Four leads run from a moving carriage through an energy chain to the machine. A pull on them must not reach their terminals, so they are held at two places: in the carriage and where they leave the chain's tray. One design should serve both. Mm; y across the leads from the middle, z up from the floor they lie on.
- Leads: 4.25, 6, 6 and 3.3 in diameter, at y −13.5, −4.5, 4.5 and 13.5. The third is an air hose that must stay open.
- Carriage: a pocket 12.6 × 56.6 with 3 mm corner radii, 14 deep, with M3 threads in its floor at y ±23. A cover passes just above it.
- Tray: M3 standoffs, 4.2 in diameter, rising 3.2 above the floor at y ±23.
- Screws: M3 × 14 in both places.
- The leads arrive with their plugs fitted.
- 120 pieces a year.

Plugs can't pass through closed holes, so the part is a comb that comes down over the leads and presses them on to the floor. Each lead has its own groove, as wide as the lead and 0.3 mm shallower. That squeeze grips the jacket, yet takes only 5% off the 6 mm hose.

The block is 12 × 56 × 13 mm with 3 mm corners. It drops into the carriage's pocket with 0.3 mm of play all round and stays 1 mm below the rim, clear of the cover.

Two counterbores, 3.5 mm deep, sink the M3 heads and leave 4.5 mm of the screw for the thread below. Under them are seats 4.5 mm wide and 4 mm deep. On the tray these slip over the standoffs with 0.8 mm to spare in height, so the block comes right down to the floor and squeezes the leads there too. In the carriage they stay empty.

Acetal is kinder to the jackets than a metal edge. At 120 a year it is milled, as a mould wouldn't pay.

The part in build123d (millimetres):

```python
"""Cable clamp. Squeezes the four leads on to the floor of the carriage's pocket, or of the tray."""

from build123d import *

def row(n, pitch):
    """n places about zero."""
    return [(k - (n - 1) / 2) * pitch for k in range(n)]


CLEAR = {3: 3.4, 4: 4.5, 5: 5.5, 6: 6.6}
CBORE = {3: (6.5, 3.5), 4: (8, 5), 5: (10, 7), 6: (11, 6)}
LEAD_D = 6  # the thickest
LEADS = dict(zip(("encoder", "motor", "air", "hall"), zip(row(4, 9), (4.25, LEAD_D, LEAD_D, 3.3))))  # y, diameter
COMB_W = 12
COMB_L = 56
COMB_H = 13
COMB_R = 3
COMB_YS = row(2, 46)
SQUEEZE = 0.3
STANDOFF_SEAT = 4
UP = (Align.CENTER, Align.CENTER, Align.MIN)


def counterbored(m, depth=None):
    """A cap screw's seat at the current locations."""
    CounterBoreHole(CLEAR[m] / 2, CBORE[m][0] / 2, depth or CBORE[m][1])


with BuildPart() as comb:
    Box(COMB_W, COMB_L, COMB_H, align=UP)
    fillet(comb.edges().filter_by(Axis.Z), COMB_R)
    for y, d in LEADS.values():
        with Locations((0, y)):
            Box(COMB_W, d, d - SQUEEZE, align=UP, mode=Mode.SUBTRACT)
    with Locations([(0, y, COMB_H) for y in COMB_YS]):
        counterbored(3)
    with Locations([(0, y) for y in COMB_YS]):  # seats for the tray's standoffs
        Hole(CLEAR[4] / 2, STANDOFF_SEAT)

result = comb.part
```
